Two of these hold a drone's motor mount down on its arm. Each passes under the arm and is screwed up into the mount.
- Arm: round tube, 50 mm outside.
- Mount: flat face 0.4 mm above the tube's axis, with M4 threads 33.5 mm to each side of it.
- The pair stands 92 and 118 mm from the rotor's axis; the mount's saddle ends at 128 mm.
- Between them, centred 13 mm from each, stands an 11.2 mm wide lug of the pod's cover.
- A rubber seal presses on the underside, so the surface there must be smooth.
- Rotor thrust: 183 N upward.
- Spray, washing and constant vibration.
- 240,000 a year.

The thrust tries to rock the mount about its saddle's inner end: 183 N x 128 mm = 23.4 N·m. Shared in proportion to their distance from that edge, the outer clamp takes about 600 N, so 300 N at each screw.

A die-cast A380 saddle suits that load and this number. The band under the tube is 2.8 mm thick. It is 12.4 mm wide at the ears, which leaves about 1.2 mm to the cover's lug, and draft narrows it to about 11 mm at the bottom. The ears are 6 mm thick: held by the band alone, they would bend to about 29 MPa under 300 N at 7 mm from the middle of the band's wall. But the same moment would turn the corner into the band and bend its 2.8 mm wall to as much as 130 MPa, and the pull would add 9 MPa. A380 yields at about 160 MPa, so almost nothing would be left for the screws' preload.

So each ear has a heel on its upper face, 0.4 mm high and 2.5 mm wide along the outer end, that rests on the mount. The screw then pulls between heel and band, and the band is stretched, hardly bent. At 1 N·m a screw pulls about 1,250 N, of which some 480 N reaches the band, more than the 300 N of thrust; that stretches the band to about 14 MPa, and the ear bends to about 76 MPa at its hole.

The ears' upper faces lie level with the tube's axis, 0.4 mm below the mount, so only the heels touch it. They take about three fifths of the screws' pull, and the rest squeezes the tube. The holes are cast with draft, 4.9 mm at the head and 4.3 mm at the top, so nothing is drilled. A 1.5 mm radius between band and ears gives the seal a smooth path.

The part in CadQuery (millimetres):

```python
"""Tube clamp. Two of them draw the motor mount onto the tube, so the pod's cover carries no thrust and can be taken off alone.
The origin is on the tube's axis, midway along the clamp; x runs along the arm, z up toward the mount."""

import cadquery as cq

TUBE_D = 50
CLAMP_GAP, HEEL_W = 0.4, 2.5        # from the ears up to the mount; the heels that bridge it
CLAMP_W, CLAMP_T, SADDLE_WALL, EAR_Y = 12.4, 6, 2.8, 39.5
TUB_EARS = [(0, side * (EAR_Y - 6)) for side in (-1, 1)]

CLAMP_PLAN = cq.Sketch().rect(CLAMP_W, 2 * EAR_Y).vertices().fillet(5)

part = (
    cq.Workplane("YZ", origin=(-10, 0, 0))
    .circle(TUBE_D / 2 + SADDLE_WALL)
    .extrude(20)
    .union(cq.Workplane("XY").box(20, 2 * EAR_Y, CLAMP_T).translate((0, 0, -CLAMP_T / 2)))
)
part = (
    part.edges("|X")
    .edges(cq.selectors.BoxSelector((-10, 1 - EAR_Y, -CLAMP_T - 0.1), (10, EAR_Y - 1, -CLAMP_T + 0.1)))
    .fillet(1.5)
)
part = part.intersect(cq.Workplane("XY").placeSketch(CLAMP_PLAN).extrude(30, taper=1.5).mirror("XY"))

# heels that rest on the mount, so that the screws stretch the band and hardly bend it
for side in (-1, 1):
    end = (
        cq.Workplane("XY")
        .center(0, side * (EAR_Y + (5 - HEEL_W) / 2))
        .rect(20, HEEL_W + 5)
        .extrude(CLAMP_GAP, taper=1.5)
    )
    heel = cq.Workplane("XY").placeSketch(CLAMP_PLAN).extrude(CLAMP_GAP, taper=1.5).intersect(end)
    part = part.union(heel)

bore = cq.Workplane("YZ", origin=(-10, 0, 0)).circle(TUBE_D / 2).extrude(20)
holes = (
    cq.Workplane("XY", origin=(0, 0, -CLAMP_T))
    .pushPoints(TUB_EARS)
    .circle(4.9 / 2)
    .extrude(CLAMP_T, taper=3)
)

result = part.cut(bore).cut(holes)
```
